Back half of an outdoor plug-in timer, 230 V, 16 A, splashed by rain. 200,000 a year. Datum: x from the centreline, y from the lower edge, depth behind the front face, in mm.

- Front shell: 64 x 121, seam at depth 11; 6.2 bosses for 2.9 screws at x ±21.5, y 10.5 and 105. Rim rebated inside to a 1.05 skin, 2.2 deep. A baffle 16 wide at y 7.7, down to depth 21, screens the live parts from the drain.
- Wall socket, Type F, at y 89, 17.5 deep. Its lid hinges 28 above that and opens 105°. Sponge ring between, 43.4/37 x 1.5.
- Pins 4.8 at x ±9.5, with 6 mm square collars; 54 N each way, the push taken by a keeper on each collar, under the contact block.
- Earth strap 4.5 wide, 32 across.
- Clip holes 2.4 at x ±16.5, y 89, depth 34.6.
- Gearbox holes 3.3 at (-12.4, 15.1) and (-12.4, 53.1), depth 24.9.
- Switch holes 3.1 at (6.6, 52.6) and (16.9, 30.4), depth 20.4.
- Lever bore 3.2 at (24.5, 29.5), depth 23.
- Resistor lead at (19.6, 38.5), depth 29.
- Slider, plate 22 x 1.4 at x 26.8, y 48, depth 9 to 22, travels 4 up, from "timed" to "always on". Its knob, 8 high, comes out through the side at depth 11 to 19. Its sprung fork, at depth 12.5 to 17.5, has two points 1 apart about x 22.3, y 78.5, which snap over a post.

The shell is plug, chassis and rain cover in one, so it is moulded in flame-retardant, UV-stabilised polycarbonate with 2.4 mm walls, parted at the seam.

The open lid above the wall socket rises at 15 degrees. The top slopes by the same angle from depth 14, and the plug stands on a hollow neck, 44 mm across and 12 mm long, whose shoulder carries the sponge ring. The plug is 18.5 mm long, so that 1 mm is left for the 1.5 mm ring.

Each pin's hole tapers from 4.88 mm inside to about 4.75 mm at the plug's face, where it grips. The collar sits on a boss between two cheeks. A walled channel parts the earth strap from both wiring wells and opens at its ends to bare the contacts.

Pegs with crossed ribs carry gearbox, switch and lever at their own heights. A sloping gutter leads drips to the left wall, and an 8 x 4 mm notch at the bottom drains them. The slider runs in a groove behind a finger dish.

The part in CadQuery (millimetres):

```python
"""Rear shell, in its place in the case: x to the right as seen from the front, y up, z = 0 at the front face, so that depth is -z."""

from math import cos, radians, tan
import cadquery as cq

DRAFT, RIB_DRAFT = 1, 0.6
ORIGIN = [(0, 0)]
WIDTH = 64
HEIGHT = 121
CORNER = 6
SEAM, EAVES, BACK, ROOF = -11, -14, -37, 15  # from the eaves the top slopes to the rear by that angle, under a wall socket's open lid
WALL = 2.4
LIP = 1.05
LIP_HEIGHT = 2
SCREW_X, SCREW_ROWS, SCREW_SEAT, BOSS_D, PILOT = 21.5, (10.5, 105), SEAM - 2, 6.2, 7
DRAIN_WIDTH = 8
DRAIN_DEPTH = 4
GUTTER_AT = (-7.5, 62.8)
GUTTER_LENGTH = 36
GUTTER_FALL = 10
INSIDE = BACK + WALL
SCREWS = [(x, y) for x in (-SCREW_X, SCREW_X) for y in SCREW_ROWS]
SOCKET_Y, POLE_X, EARTH_Y = 89, 9.5, 16
PLUG_D, PLUG_FLATS, PLUG_GUIDE, PLUG_LENGTH, PLUG_WALL = 36.8, 32.3, 3.8, 18.5, 1.8
NECK_D = 44
NECK = 12
POLE_D = 4.8
POLE_ROOT = 6
SQUARE = 6
SQUARE_THICK = 2
CHANNEL_X = 4.3
CHANNEL_TOP = -28
SHOULDER = BACK - NECK
PLUG_FACE = SHOULDER - PLUG_LENGTH
PLUG_FLOOR, NECK_FLOOR, SQUARE_TOP = PLUG_FACE + 2, SHOULDER + WALL, PLUG_FACE + POLE_ROOT + SQUARE_THICK
POLES = [(x, SOCKET_Y) for x in (-POLE_X, POLE_X)]
STRAP_WIDTH = 4.5
PEG_X = 16.5
PEG_HOLE = 2.4
DIAL_Y = 28.5
TERMINAL_X, TERMINAL_Y, TERMINAL_Z, RESISTOR_REACH = 14.5, 2.5, -29, 10.5
MODULE = 0.4
MOTOR_TEETH, FIRST_TEETH, PINION_TEETH, WHEEL_TEETH, OUTPUT_TEETH, DRIVE_TEETH = 9, 25, 8, 48, 12, 50
BOX_UNDER = -24.9
BOX_PEG_Y = 19
AXLE_A = (-MODULE * (OUTPUT_TEETH + DRIVE_TEETH) / 2, DIAL_Y)
AXLE_B = (AXLE_A[0], DIAL_Y + MODULE * (PINION_TEETH + WHEEL_TEETH) / 2)
MOTOR = (AXLE_A[0], DIAL_Y + MODULE * (MOTOR_TEETH + FIRST_TEETH) / 2)
RESISTOR = (MOTOR[0] + TERMINAL_X + RESISTOR_REACH - 0.8, MOTOR[1] + TERMINAL_Y + 0.7, TERMINAL_Z)
BOX_MIDDLE = (AXLE_A[0], (AXLE_A[1] + AXLE_B[1]) / 2)
BOX_LUGS = [(AXLE_A[0], BOX_MIDDLE[1] + y) for y in (-BOX_PEG_Y, BOX_PEG_Y)]
SWITCH_X, SWITCH_Y, SWITCH_TOP, SWITCH_SIZE = 3.8, 55.4, -10, (15.9, 27.9, 10.4)
SWITCH_HOLES = [(SWITCH_X + 2.8, SWITCH_Y - 2.8), (SWITCH_X + 13.1, SWITCH_Y - 25)]
SWITCH_UNDER = SWITCH_TOP - SWITCH_SIZE[2]
PIVOT = (24.5, 29.5)
HUB_UNDER = -23
PEG_LENGTH = 4
SLIDER_X, SLIDER_Y, SLIDER_Z, SLIDER_UNDER, SLIDER_LENGTH, SLIDER_THICK = 26.8, 48, -15, -22, 22, 1.4
SLIDER_TRAVEL = 4
KNOB = 8
KNOB_UNDER = -19
DISH_X = 30
DISH_LENGTH = 24
FORK_X = 22.3
FORK_HEIGHT = 5
PRONG = 19.5
DETENT_R = 2.9
CLIMB = 2.4
SLIDER_MIDDLE = SLIDER_Y + SLIDER_TRAVEL / 2
DETENT = (FORK_X, SLIDER_Y + SLIDER_LENGTH / 2 + PRONG + CLIMB)


def drafted(plan, z0, z1, draft=RIB_DRAFT):
    """Extrudes a sketch from z0 to z1, up or down, narrowing by the draft."""
    solid = cq.Workplane("XY").placeSketch(plan).extrude(abs(z1 - z0), taper=draft)
    return (solid if z1 > z0 else solid.mirror("XY")).translate((0, 0, z0))


def post(spots, d, z0, z1, draft=RIB_DRAFT):
    """Round bosses or cored holes, d across at z0."""
    return drafted(cq.Sketch().push(spots).circle(d / 2), z0, z1, draft)


def rib(spots, size, z0, z1, draft=RIB_DRAFT, r=0, angle=0):
    """Rectangular ribs or pockets, of that size at z0."""
    plan = cq.Sketch().push(spots).rect(*size, angle=angle)
    if r:
        plan = plan.reset().vertices().fillet(r)
    return drafted(plan, z0, z1, draft)


def case_outline(inset, z0, z1, draft=DRAFT):
    return rib([(0, HEIGHT / 2)], (WIDTH - 2 * inset, HEIGHT - 2 * inset), z0, z1, draft, CORNER - inset)


def rear_section(inset, z):
    """The rear shell at depth z: drafted at the sides and below, sloping on top"""
    lean = (SEAM - z) * tan(radians(DRAFT))
    fall = lean + max(EAVES - z, 0) * tan(radians(ROOF))
    return (
        cq.Sketch()
        .push([(0, (HEIGHT + lean - fall) / 2)])
        .rect(WIDTH - 2 * (inset + lean), HEIGHT - 2 * inset - lean - fall)
        .reset()
        .vertices()
        .fillet(CORNER - inset)
        .moved(cq.Location((0, 0, z)))
    )


def pillar(spots, shoulder, top):
    """A peg on the rear wall, with crossed ribs up to the shoulder that carries a part."""
    peg = post(spots, 3.3, INSIDE, top)
    for angle in (45, -45):
        peg = peg.union(rib(spots, (6, 1.4), INSIDE, shoulder, angle=angle))
    return peg


def earth_channel():
    return rib([(0, SOCKET_Y)], (STRAP_WIDTH + 1.1, 2 * EARTH_Y + 0.6), CHANNEL_TOP, PLUG_FLOOR)


def rim_notches():
    """The knob's notch, and the drain at the lowest point of the case"""
    notch = rib([(WIDTH / 2, SLIDER_MIDDLE)], (8, KNOB + SLIDER_TRAVEL + 0.16), SEAM + LIP_HEIGHT, KNOB_UNDER - 0.1)
    return notch.union(rib(ORIGIN, (DRAIN_WIDTH, 6), SEAM + LIP_HEIGHT, SEAM - DRAIN_DEPTH))


socket, pegs = [(0, SOCKET_Y)], [(-PEG_X, SOCKET_Y), (PEG_X, SOCKET_Y)]
room = (
    cq.Workplane("XY")
    .placeSketch(*[rear_section(WALL, z) for z in (SEAM, EAVES, INSIDE)])
    .loft(ruled=True)
    .edges("<Z")
    .fillet(1)
)
shell = (
    cq.Workplane("XY")
    .placeSketch(*[rear_section(0, z) for z in (SEAM, EAVES, BACK)])
    .loft(ruled=True)
    .edges("<Z")
    .fillet(3)
    .union(case_outline(LIP + 0.1, SEAM, SEAM + LIP_HEIGHT, draft=0))
    .cut(case_outline(WALL, SEAM, SEAM + LIP_HEIGHT, draft=0))
    .cut(room)
)

# a hollow neck holds the case off a wall socket's hinge; its shoulder carries the gasket
shell = shell.union(post(socket, NECK_D, BACK, SHOULDER)).cut(post(socket, NECK_D - 2 * WALL, INSIDE, NECK_FLOOR))

# plug body, CEE 7/4: flats with guide ribs, two wiring wells, and between them a walled channel whose ends bare the earth strap
plug = cq.Sketch().push(socket).circle(PLUG_D / 2).rect(PLUG_FLATS, PLUG_D + 1, mode="i")
wells = (
    cq.Sketch()
    .push(socket)
    .circle(PLUG_D / 2 - PLUG_WALL)
    .rect(PLUG_FLATS - 2 * PLUG_WALL, PLUG_D, mode="i")
    .rect(2 * CHANNEL_X, PLUG_D, mode="s")
)
shell = (
    shell.union(drafted(plug, SHOULDER, PLUG_FACE))
    .union(rib([(x * (PLUG_D / 2 - 1.6), SOCKET_Y) for x in (-1, 1)], (3.2, PLUG_GUIDE), SHOULDER, PLUG_FACE))
    .cut(drafted(wells, NECK_FLOOR, PLUG_FLOOR))
    .union(rib(socket, (2 * CHANNEL_X, 2 * EARTH_Y + 3.5), NECK_FLOOR, CHANNEL_TOP))
    .cut(earth_channel())
    .cut(rib([(0, SOCKET_Y + y * (EARTH_Y + 2)) for y in (-1, 1)], (STRAP_WIDTH + 0.5, 5), PLUG_FACE, SHOULDER))
)

# each pin is pressed into a boss, with its square between two cheeks
cheeks = [(x, SOCKET_Y + y * (SQUARE / 2 + 0.8)) for x, _ in POLES for y in (-1, 1)]
shell = (
    shell.union(post(POLES, 7.2, PLUG_FLOOR, PLUG_FACE + POLE_ROOT))
    .union(rib(POLES, (1.4, 28), PLUG_FLOOR, PLUG_FACE + POLE_ROOT - 1))
    .union(rib(cheeks, (11, 1.6), PLUG_FLOOR, SQUARE_TOP - 0.1))
    .cut(post(POLES, POLE_D + 0.08, PLUG_FACE + POLE_ROOT, PLUG_FACE))
)

# seats and pegs for the clips
shell = (
    shell.union(rib([(x * (PLUG_FLATS / 2 - PLUG_WALL + 3), SOCKET_Y) for x in (-1, 1)], (6, 3), NECK_FLOOR, INSIDE))
    .union(post(pegs, PEG_HOLE - 0.1, INSIDE, INSIDE + 3, draft=0))
)

# screw wells; their sleeves take the front shell's bosses, and guide it before any fine fit meets
shell = (
    shell.union(post(SCREWS, 9.6, INSIDE, SEAM + PILOT))
    .cut(post(SCREWS, 6.6, BACK, SCREW_SEAT))
    .cut(post(SCREWS, 3.2, SCREW_SEAT, SEAM, draft=0))
    .cut(post(SCREWS, BOSS_D + 0.1, SEAM + PILOT, SEAM))
    .cut(post(SCREWS, BOSS_D + 0.7, SEAM + PILOT, SEAM + PILOT - 0.6, draft=30))
)

# pillars for gearbox, switch and lever, and a forked post for the resistor's outer lead
lead = [(RESISTOR[0] + RESISTOR_REACH - 2.7, RESISTOR[1])]
shell = (
    shell.union(pillar(BOX_LUGS, BOX_UNDER, BOX_UNDER + 5))
    .union(pillar(SWITCH_HOLES, SWITCH_UNDER, SWITCH_UNDER + PEG_LENGTH))
    .union(pillar([PIVOT], HUB_UNDER - 0.1, HUB_UNDER + 6))
    .union(rib(lead, (1.6, 4), INSIDE, TERMINAL_Z + 2.5))
    .cut(rib(lead, (2, 1), TERMINAL_Z + 2.5, TERMINAL_Z - 0.4, draft=0))
)

# a gutter leads what drips from the socket to the left wall, past switch and motor
shell = shell.union(rib([GUTTER_AT], (GUTTER_LENGTH, 2), INSIDE, SEAM + 5, angle=GUTTER_FALL))

# a stepped finger dish; the slider runs in a groove behind it, whose lower end drains down the wall
under_fork = SLIDER_Z - FORK_HEIGHT / 2 - 0.3
groove = (SLIDER_THICK + 0.3, SLIDER_LENGTH + SLIDER_TRAVEL + 1)
shell = (
    shell.union(rib([(SLIDER_X + 1.1, SLIDER_MIDDLE)], (6, DISH_LENGTH), INSIDE, under_fork, r=1.5))
    .union(rib([(DISH_X - 0.7, SLIDER_MIDDLE)], (2.6, DISH_LENGTH - 2), under_fork, SEAM + LIP_HEIGHT))
    .cut(rib([(SLIDER_X + SLIDER_THICK / 2, SLIDER_MIDDLE)], groove, SEAM + LIP_HEIGHT, SLIDER_UNDER - 0.1))
    .cut(rib([(DISH_X + 5.75, SLIDER_MIDDLE)], (12, DISH_LENGTH - 1), BACK, SEAM, r=5))
    .cut(rib([(SLIDER_X + 5.3, SLIDER_MIDDLE)], (10, DISH_LENGTH - 4.5), BACK, SLIDER_UNDER - 2, r=3))
    .cut(rim_notches())
)

# the slider's detent: a pointed post whose corners stand just past mid-travel, so that the fork still presses at "always on"
side, top = DETENT_R / cos(radians(45)), SLIDER_Z + FORK_HEIGHT / 2
shell = (
    shell.union(rib([DETENT], [side + 2 * (SLIDER_Z - INSIDE) * tan(radians(RIB_DRAFT))] * 2, INSIDE, top, angle=45))
    .union(rib([DETENT], [side - FORK_HEIGHT * tan(radians(RIB_DRAFT))] * 2, top, top + 1.2, draft=35, angle=45))
)

result = shell
```
